The tail of a small walking toy twirls as it goes. Distances run outward along the tail's axis, from the shaft of the crown wheel that drives it.
- A pinion from 6.7 to 10.7 mm takes the tail's inner end. Its bore suits a 2.2 mm pin with a flat 0.7 mm from the axis, and is 0.08 mm tight.
- Just outside it, from 10.9 to 12.3 mm, a rib carries the tail in a 3.2 mm hole. The body's outer wall, which ends near 19.5 mm, has the same hole.
- Rib and wall are split lengthwise, so the tail is laid in before the body closes. It must not pull out afterwards.
- It turns at about 260 rpm against friction only.
- A finger may push the tip sideways with 4 N, also while the drive is locked.
- 50,000 are needed a year. The twirl should be easy to see.

A straight tail would hardly show that it turns, so this one curls: its tip lies about 13 mm beyond the root and 12.6 mm off the axis. It tapers from 5.6 mm. I mould it in ABS, parted along the middle, with the gate at the end of the stem where the body hides it.

The 3 mm stem has 0.2 mm of play in its holes. At 10.7 mm it steps down to a 2.6 mm end with a flat, and the pinion seats against that shoulder. The thick root outside the wall keeps the tail from going in. When it is pulled, the pinion stops at the rib, but the 0.08 mm press fit slackens with time, and with that alone the tail could pull out of the pinion. The end is therefore 5.4 mm long, 1.4 mm more than the pinion. Once the pinion is on, and before the tail is laid in, what stands out is melted over into a 3.6 mm head, about 0.65 mm thick. To pull out, the tail would have to shear that head off, which takes about 3.14 x 2.6 x 0.65 x 25 = 130 N.

A 4 N push on the tip bends the stem by about 57 N mm, or 22 MPa, which ABS carries. With the drive locked, the same finger twists the end by 4 x 12.6 = 50 N mm. A full 2.2 mm round would see 24 MPa in shear, and a flat 0.7 mm from the axis raises that to about 38 MPa. ABS yields in shear at about 25 MPa, so an end to suit the pinion's present bore would be too weak. I make it 2.6 mm with the flat 1 mm from the axis, which brings it to 20 MPa. I ask the pinion's designer to enlarge the bore to suit, still 0.08 mm tight, with its mouth no wider than 2.8 mm so that it still meets the shoulder, and to keep the pinion 4 mm long. At 20 MPa the end is still near the limit, so I test it first.

The model, in build123d:

```python
"""Tail. X runs outward along its axis from the root, which lies 19.8 mm from the crown wheel's shaft."""

from build123d import *

PLAY = 0.2
LEAD_IN = 0.2  # less than the depth of the flat, which so runs out through the end's face
TAIL_RIB_AT = 10.9
TAIL_ROOT = 19.8
TAIL_PINION_FACE = (7.3, TAIL_RIB_AT - PLAY)
TAIL_HORN = [((0, 2.8), (0, -2.8)), ((3.8, 3.2), (5.1, -2)), ((7.5, 5.3), (9.8, 1.5)), ((10.4, 8.7), (12.9, 6.7)), ((12.5, 12.9), (14.1, 12.3))]
# The last 1.4 of the end stands out of the pinion, and is melted over into a head once the pinion is on
TAIL_STEM_D, TAIL_END_D, TAIL_END_LENGTH, TAIL_FLAT = 3, 2.6, 5.4, 1


def horn(pairs, plane=Plane.XY, round_tip=False):
    """A tapering, curved horn of round sections."""
    stations, sections = [], []
    for a, b in pairs:
        a, b = plane.from_local_coords(a), plane.from_local_coords(b)
        stations.append(Plane(origin=(a + b) / 2, x_dir=plane.z_dir, z_dir=plane.z_dir.cross(b - a)))
        with BuildSketch(stations[-1]) as ring:
            Circle((b - a).length / 2)
        sections.append(ring.sketch)
    with BuildLine(mode=Mode.PRIVATE) as spine:
        Spline(*[s.origin for s in stations], tangents=(stations[0].z_dir, stations[-1].z_dir))
    sweep(sections, spine.line, multisection=True)
    if round_tip:
        with Locations(stations[-1]):
            Sphere((b - a).length / 2, arc_size1=0, align=(Align.CENTER, Align.CENTER, Align.MIN))


stem = TAIL_ROOT - TAIL_PINION_FACE[1]
with BuildPart() as part:
    horn(TAIL_HORN)
    with BuildSketch():
        Polygon((0, 0), (0, TAIL_STEM_D / 2), (-stem, TAIL_STEM_D / 2), (-stem, TAIL_END_D / 2), (-stem - TAIL_END_LENGTH + LEAD_IN, TAIL_END_D / 2),
                (-stem - TAIL_END_LENGTH, TAIL_END_D / 2 - LEAD_IN), (-stem - TAIL_END_LENGTH, 0), align=None)
    revolve(axis=Axis.X)
    with Locations((-stem, 0, TAIL_FLAT)):
        Box(TAIL_END_LENGTH, TAIL_END_D, TAIL_END_D, align=(Align.MAX, Align.CENTER, Align.MIN), mode=Mode.SUBTRACT)

result = part.part
```
